A robot's control electronics, about 0.7 kg, need one carrier that is wired on the bench and lowered into the body. Datum: middle of its seat; x across, y forward; mm.
1. Seat: two level flanges from y ±104 to ±130, with M4 threads at x ±120, y ±118.
2. It enters from above through an opening of 360 x 256 with corner radius 12.
3. Chains run about 15 below the seat, at x 147 to 180 on both sides. Hands and leads must be kept off them.
4. M3 fixing points: motor driver x -25 and 75, y -98 and -34; control board x -75 and 35, y 26 and 106; contactor x 83 and 137, y 28; regulator x 83 and 137, y 96; inertial unit x -158 and -112, y 92; terminal rail x -139 and -61, y -62.
5. Motor leads rise at (-110, 38) and (110, -38) through bushes for 25 mm holes.
6. 12 a year.

The opening sets the outline. At 356 x 250 mm, with 8 mm corners, the plate passes it with 2 mm at each side and 3 mm at each end. That is also wide enough to cover the chains below the opening, but for their outer 2 mm, so the carrier doubles as their guard.

The load is small: 0.7 kg at 3 g is about 21 N over a free span of 208 mm. A flat 1.52 mm sheet of 5052-H32 is enough, and laser cutting makes outline and holes in one step with no bends.

All sixteen module points are 4.2 mm holes for pressed-in M3 nuts or standoffs, so each module is fitted and removed from above with the plate in place. Four 4.5 mm holes take the M4 seat screws. The two 25 mm holes lie directly above the points where the motor leads rise.

CAD program (OpenSCAD, mm):

```openscad
// Electronics plate. Lies on both flanges of its seat, and keeps hands and leads off the chains.

$fn = 96;

SHEET = 1.52;
CLEAR_4 = 4.5;
CLINCH_3 = 4.2;
CHAIN_PITCH = 9.525;
SHORT_LINKS = 48;
LONG_LINKS = 64;
MOTOR_Y = (LONG_LINKS - SHORT_LINKS) * CHAIN_PITCH / 4;
SHELF_W = 356;
SHELF_L = 250;
SHELF_R = 8;
SHELF_HOLES = [for (x = [-1, 1], y = [-1, 1]) [x * 120, y * 118]];
SHELF_GROMMETS = [[-110, MOTOR_Y], [110, -MOTOR_Y]];
BOARD_W = 120;
BOARD_L = 90;
BOARD_AT = [-20, 66];
BOARD_HOLES = [for (x = [-1, 1], y = [-1, 1]) [x * (BOARD_W / 2 - 5), y * (BOARD_L / 2 - 5)]];
DRIVER_AT = [25, -66];
DRIVER_HOLES = [for (x = [-1, 1], y = [-1, 1]) [x * 50, y * 32]];
DIN_AT = [-100, -62];
DIN_SCREWS = 78;
EAR = 10;
CONTACTOR = [44, 40, 42];
CONTACTOR_AT = [110, 28];
CHOPPER = [44, 30, 26];
CHOPPER_AT = [110, 96];
IMU = [36, 36, 14];
IMU_AT = [-135, 92];
GROMMET_HOLE = 25;

function pair(distance) = [-distance / 2, distance / 2];

function ears(size) = [for (x = pair(size[0] + EAR)) [x, 0]];

function shifted(places, by) = [for (p = places) p + by];

MODULE_SCREWS = concat(
    shifted(DRIVER_HOLES, DRIVER_AT),
    shifted(ears(CONTACTOR), CONTACTOR_AT),
    shifted(ears(IMU), IMU_AT),
    shifted(ears(CHOPPER), CHOPPER_AT)
);
DIN_HOLES = shifted([for (x = pair(DIN_SCREWS)) [x, 0]], DIN_AT);

module holes(places, diameter) {
    for (p = places)
        translate(p)
            circle(d = diameter);
}

module plate() {
    linear_extrude(height = SHEET)
        difference() {
            offset(r = SHELF_R)
                square([SHELF_W - 2 * SHELF_R, SHELF_L - 2 * SHELF_R], center = true);
            holes(SHELF_HOLES, CLEAR_4);
            holes(SHELF_GROMMETS, GROMMET_HOLE);
            holes(concat(MODULE_SCREWS, DIN_HOLES, shifted(BOARD_HOLES, BOARD_AT)), CLINCH_3);
        }
}

plate();
```
